A robot's sanding tool carries a small camera beside it, which finds each door before sanding starts. This part holds the camera.

- Tool adapter: a flat 32 mm wide and 48 mm long, parallel to the tool's axis. It has two M6 threads 16 mm apart across the flat, 16 mm from the robot's flange.
- Camera: 29 x 29 x 42 mm, 130 g, looking along the tool's axis. Two M3 threads, 7 mm deep and 20 mm apart along that axis, are in its side.
- The camera's centre must be 200 to 230 mm from the tool's axis, because the sander's dust box swings out to 126 mm.
- Pictures are taken with the tool pointing down and the sander stopped.
- A camera cable is tied along it.
- No stray reflections.
- People work beside the robot, so the part must have no sharp corners or edges that can strike them.
- One for each robot, 300 a year.

Two pairs of screws in parallel planes need nothing more than a straight bar. Stock flat bar, 40 x 10 mm in 6061-T6, is sawn to 250 mm, drilled, milled round at its corners and edges, tumbled and anodised black against reflections.

The bar stands on edge, with its 40 mm along the tool's axis. When the tool points down, that is the direction of the camera's weight. Over 206 mm the camera's 1.3 N bends it by about 0.001 mm. Across its 10 mm it is sixteen times softer, which is acceptable because the sander is stopped for each picture.

It starts 16 mm behind the tool's axis, at the edge of the adapter's flat, and so rests on the flat's full width, less its own 2 mm rounding. Two 6.6 mm holes lie 9 mm off the bar's middle, toward the flange, to meet the adapter's threads. The camera's two 3.4 mm holes sit 214 mm out, so its near side clears the dust box by over 70 mm.

A bar left as sawn would not be safe beside people: its free end stands 234 mm out from the tool's axis and would have square corners, and tumbling takes off little more than the burr. So the corners at both ends are rounded to 10 mm, and the edges all round both faces to 2 mm. That leaves flat metal under every screw head.

The model, in CadQuery:

```python
"""Camera bar.

x runs from the tool's axis toward the camera, y from the bar's middle (25 mm from the robot's flange) toward that flange,
and z from the adapter's flat outward.
"""

import cadquery as cq

CLEARANCE = {2.5: 2.9, 3: 3.4, 4: 4.5, 5: 5.5, 6: 6.6, 8: 9, 10: 11}
BAR_LENGTH = 250
BAR_HEIGHT = 40
BAR_THICK = 10
BAR_BACK = 16
BAR_CORNER, BAR_EDGE = 10, 2  # radii, for the people beside the robot
BAR_SCREWS, BAR_SCREW_RISE = 16, 9
CAMERA_X = 214
CAMERA_SCREWS = 20


def bar_holes():
    """x, y and diameter."""
    return [(side * BAR_SCREWS / 2, BAR_SCREW_RISE, CLEARANCE[6]) for side in (-1, 1)] + [(CAMERA_X, side * CAMERA_SCREWS / 2, CLEARANCE[3]) for side in (-1, 1)]


bar = (
    cq.Workplane("XY")
    .box(BAR_LENGTH, BAR_HEIGHT, BAR_THICK, centered=(False, True, False))
    .translate((-BAR_BACK, 0, 0))
    .edges("|Z")
    .fillet(BAR_CORNER)
    .faces("<Z or >Z")
    .edges()
    .fillet(BAR_EDGE)
)
for x, y, d in bar_holes():
    bar = bar.cut(cq.Workplane("XY").center(x, y).circle(d / 2).extrude(BAR_THICK))

result = bar
```
